Two 30216 taper roller bearings carry one end of a tilting beam, back to back on an 80 mm journal, and this part sets their preload. The housing holds the backs of the two cups 33.5 mm apart. Each bearing is 28.25 mm wide overall with a cone 26 mm wide, and the cones' inner ends are 98 mm across. A nut on the shaft clamps cones and part together. The pair should end up 0.03 mm tighter than free of play. The part turns with the shaft inside a 124 mm bore, in grease behind seals, and 40 a year are needed.

The nominal length follows from the stack: 33.5 + 2 × 28.25 − 2 × 26 = 38 mm. Bearing widths vary by more than the 0.03 mm preload, so no fixed length would do. Each ring is ground to suit its own pair, and the nut can then be drawn up hard without overloading the rollers. A pair can need up to about 0.7 mm more than the nominal 38 mm, and a ring turned to 38 mm would be too short for it. So I have each ring turned to 39 mm first, which leaves at least about 0.3 mm to grind. The program draws the ring ground, at the 38 mm that fits two bearings of nominal width.

I turn it from S355 tube. The bore is 80.2 mm, loose enough to slide over the journal without scraping. The outside is 90 mm, inside the cones' 98 mm faces and far from the housing. The roller cages set this size, because they reach past the cones' inner ends: bearing tables allow a 30216 about 91 mm there. A ring of 94 mm would still fit the cones' faces, but it would be 3 mm over that limit and could rub the cages.

That leaves a 4.9 mm wall. Every 10 kN of clamping then gives about 10 MPa on the end faces, so the length stays true. The edges have 0.5 mm chamfers, cut again where grinding takes them off, and the ring is blackened against rust before it is greased.

The part in OpenSCAD (millimetres):

```openscad
// Inner spacer.

$fn = 180;

spacer_length = 38;  // for bearings of nominal width; turned to 39, then ground to suit each pair
bore = 80.2;
outside = 90;  // the outside keeps clear of the roller cages
edge = 0.5;

// A turned outline with each chamfered corner given by its two ends.
module ring_outline(bore, outside, length, edge) {
    polygon([
        [bore / 2 + edge, 0],
        [outside / 2 - edge, 0],
        [outside / 2, edge],
        [outside / 2, length - edge],
        [outside / 2 - edge, length],
        [bore / 2 + edge, length],
        [bore / 2, length - edge],
        [bore / 2, edge]
    ]);
}

rotate_extrude()
    ring_outline(bore, outside, spacer_length, edge);
```
